A stack of ceramic fibre blocks, about 10 kg with its heaters, fills each half of a split furnace and must be held in at top and bottom. It sits in a folded stainless inner shell of 1.5 mm sheet. Measured from the parting plane and the furnace axis, the shell's outside is at 151.5 mm at the back and 141.5 mm at each side, with 3.5 mm outer bend radii. Toward the parting plane its sides fold outward into tabs, and the back face of these is at 29.5 mm. The last fibre block has a neck, 110 mm deep and 100 mm to each side, which must pass out through the end. Temperature here is about 200 °C. Four per furnace, 240 a year.

The shelf is a flat U that closes the shell's end round the neck. It is 304, like the shell, so the two weld together and stand 200 °C without a coating. The blank comes off the laser finished.

Its outside follows the shell: 283 mm wide, back edge at 151.5 mm, corners of 3.5 mm, so the weld runs along a flush edge. The front edges start at 33.5 mm, 4 mm behind the tabs, to clear their bends.

The notch is 1 mm larger than the neck and leaves a ledge 40.5 mm wide on three sides. With 100 N spread over about 440 mm of ledge, acting 20 mm from the weld, 1.5 mm sheet bends at about 12 MPa.

The model, in build123d:

```python
"""Liner shelf."""

from build123d import *

THIN = 1.5
BEND_R = 2
LINER_X = 150
LINER_Y = 140
NECK_X, NECK_Y = 110, 100
INNER_BACK = LINER_X + THIN
STRIP_X = 28
CUT = Mode.SUBTRACT


def block(x0, x1, y0, y1, z0, z1, mode=Mode.ADD):
    with Locations(((x0 + x1) / 2, (y0 + y1) / 2, (z0 + z1) / 2)):
        Box(abs(x1 - x0), abs(y1 - y0), abs(z1 - z0), mode=mode)


with BuildPart() as p:
    block(STRIP_X + THIN + 4, INNER_BACK, -LINER_Y - THIN, LINER_Y + THIN, 0, THIN)
    fillet(p.edges().filter_by(Axis.Z).group_by(Axis.X)[-1], BEND_R + THIN)
    block(0, NECK_X + 1, -NECK_Y - 1, NECK_Y + 1, 0, THIN, CUT)

result = p.part
```
